Bolted to the neck of a cutaway engine display, this part keeps a rod guide in its seat and carries a dummy rod seal. The neck's face is the datum. The guide's 14.8 mm flange lies flush with it, and four M3 threads sit on a 23 mm circle at 45 degrees to the horizontal. The seal is 13.8 mm across and 5.5 mm long, round an 8.6 mm sliding rod, and is put in from the outside and glued. A piston skirt with a 33 mm inside passes over the part, with up to 0.4 mm of sideways play. The piston's clevis comes as near as 10.5 mm with a 13.5 mm round neck, and its larger body to 12 mm. Rod friction pulls with up to 10 N. Twenty a year, used indoors.

Everything has to fit inside a moving skirt, so the holder is a plain 30 mm disc: 1.5 mm clear all round, or 1.1 with the piston off centre. It is sintered PA12, printed with its bore upright.

It is 7 mm thick. A 14 mm pocket, 5.5 mm deep, takes the seal flush from the outside and leaves a 1.5 mm floor. The 11 mm hole in that floor clears the rod by 1.2 mm, yet covers the guide's flange by 1.9 mm and so holds it in.

Four 3.4 mm holes take M3 socket screws. Their 3 mm heads end 10 mm from the neck, below the clevis at its nearest. The holes keep 2.8 mm to the pocket and 1.8 mm to the rim.

CAD program (CadQuery, mm):

```python
"""Left seal holder."""

from math import cos, radians, sin
import cadquery as cq

M3_CLEAR = 3.4
ROD_D = 9
HOLDER_D, HOLDER_T, HOLDER_PCD, ROD_SEAL_D, ROD_SEAL_W = 30, 7, 23, 14, 5.5
SCREW_ANGLES = [45, 135, 225, 315]  # about the bore, from +y toward +z


def ring_of(pcd, angles):
    return [(pcd / 2 * cos(radians(a)), pcd / 2 * sin(radians(a))) for a in angles]


holder = (
    cq.Workplane("YZ")
    .circle(HOLDER_D / 2)
    .pushPoints(ring_of(HOLDER_PCD, SCREW_ANGLES))
    .circle(M3_CLEAR / 2)
    .extrude(HOLDER_T)
    .faces(">X")
    .workplane(origin=(0, 0, 0))
    .cboreHole(ROD_D + 2, ROD_SEAL_D, ROD_SEAL_W)
)

result = holder
```
